- Axle for one planet gear, held at one end only.
- Carrier: a 14 mm deep hole of 14.97 mm. The pin enters it from the planet's side and may not stand out behind.
- From the carrier's face outward: thrust washer 15 x 22 x 1, planet 18 mm wide, a second washer. Each washer is sunk 0.5 mm into the planet, and 0.2 mm of play is wanted on each side.
- The planet turns on a needle cage, 15 mm inside and 17 mm long, whose rollers run straight on this part.
- The pin must keep planet and washers from sliding off.
- Load: 6.7 kN across the pin at the planet's middle, at peak torque.
- Clear space: 24 mm from the carrier's face, and 13 mm round the pin's axis beyond the planet.
- Oil mist; 600 a year.

Needles run on the pin, so it must be as hard and smooth as a bearing ring: 100Cr6, turned, hardened to 60 HRC and ground.

The planet's middle is 9.7 mm from the carrier's face. The bending stress there is 6,700 × 9.7 / 331 = 196 MPa, which a 15 mm pin of this steel carries easily. The shank is 33.4 mm long: 14 in the carrier, 18 for the planet and 0.7 on each side for washer and play.

A head 23 mm across and 3 mm thick keeps the washer on, so there is no circlip to fit or lose. The pin is threaded through washers, cage and planet and pressed in as a set, with 0.03 mm of interference. A groove 0.9 mm wide under the head lets the grinding wheel run out. It lies beyond the needles and outside the loaded length. A 0.8 mm chamfer starts the press.

CAD program (CadQuery, mm):

```python
"""Input pin. z = 0 is its pressed-in end, flush with the carrier's back; the carrier's face toward the planet is at z = 14, and the head is at the top."""

import cadquery as cq

CARRIER_AT = 41
RING1_AT = 55
CHAMFER = 0.5
PLANET1_W = 18
PIN_D = 15
THRUST_T = 1
THRUST_SUNK = 0.5
END_PLAY = 0.2
PLANET1_SIDE = THRUST_T - THRUST_SUNK + END_PLAY
CARRIER_T = RING1_AT - CARRIER_AT


def headed_pin(length, head_d, head_t):
    """A planet pin with a grinding relief under its head."""
    pin_r, head_r, relief_r = PIN_D / 2, head_d / 2, (PIN_D - 0.6) / 2
    top = length + head_t
    return (
        cq.Workplane("XZ")
        .polyline([
            (0, 0),
            (pin_r - 0.8, 0),
            (pin_r, 0.8),
            (pin_r, length - 0.9),
            (relief_r, length - 0.9),
            (relief_r, length),
            (head_r - CHAMFER, length),
            (head_r, length + CHAMFER),
            (head_r, top - CHAMFER),
            (head_r - CHAMFER, top),
            (0, top),
        ])
        .close()
        .revolve(360, (0, 0), (0, 1))
    )


result = headed_pin(CARRIER_T + PLANET1_W + 2 * PLANET1_SIDE, 23, 3)
```
